Two head lamps sit behind the black front panel of a delivery robot. Design the body that holds lens and LED board. The datum is the panel's back face, at the lamp's centre; depth counts rearward.

- Panel: 2 mm thick, with a round-ended opening of 104.6 × 36.6 mm.
- Behind it: a 3 mm body wall with a window of 116 × 48 mm, corners 12 mm.
- Lens: round-ended, 104 × 36 × 3 mm, its back on the datum plane. It needs support all round.
- LED board: 88 × 16 × 1.6 mm, with 3.2 mm holes 39 mm either side of the centre, for 2.9 × 9.5 mm tapping screws. A plug stands in the middle of its back.
- The LEDs give off 1 W. Their light should spread before it meets the lens.
- Rain on the front.
- 120 a year.

The lens sets the form: a round-ended cup with a flange. The cavity is 98 × 30 mm, so the lens rests on a ledge 3 mm wide all round. It is bedded there in an unbroken ring of silicone, which holds it, keeps the rain out of the 0.3 mm gap round it, and is cut to change the board.

The flange measures 112 × 44 mm and is 3 mm thick. It fills the depth of the wall's window with 2 mm to spare at sides and ends, and gives a face 3.7 mm wide all round to bond to the panel.

The cup is 14 mm deep inside, with 2 mm sides and a 2.5 mm floor. Two bosses lift the board 4 mm off the floor, which leaves room for the plug and puts the board's face 8.4 mm behind the lens. Their 2.4 mm pilot holes are 9 mm long, and the screws bite 7.9 mm. An 11 × 9 mm window lets the lead out. It is sintered in PA12, which takes thread-forming screws.

The part in CadQuery (millimetres):

```python
"""Lamp housing; z = 0 is the panel's back face, and z points forward, so depths are negative."""

import cadquery as cq

HEADLAMP = (104, 36)
LAMP_DEPTH = 14
LAMP_SCREW = 39
LAMP_BOSS = 4
PILOT = 2.4  # for 2.9 mm thread-forming screws


def slot(length, width, depth):
    return cq.Workplane("XY").slot2D(length, width).extrude(-depth)


def rods(d):
    return (
        cq.Workplane("XY", origin=(0, 0, LAMP_BOSS - LAMP_DEPTH))
        .pushPoints([(-LAMP_SCREW, 0), (LAMP_SCREW, 0)])
        .circle(d / 2)
        .extrude(-9)
    )


def lamp_seat(housing):
    """Two bosses for a lamp board, and a window for its plug, on the housing's floor."""
    window = (
        cq.Workplane("XY", origin=(0, 0, -LAMP_DEPTH))
        .rect(11, 9)
        .extrude(-4)
        .edges("|Z")
        .fillet(1)
    )
    return housing.union(rods(7)).cut(rods(PILOT)).cut(window)


length, width = HEADLAMP
housing = (
    slot(length + 8, width + 8, 3)
    .union(slot(length - 2, width - 2, LAMP_DEPTH + 2.5))
    .cut(slot(length - 6, width - 6, LAMP_DEPTH))
)

result = lamp_seat(housing)
```
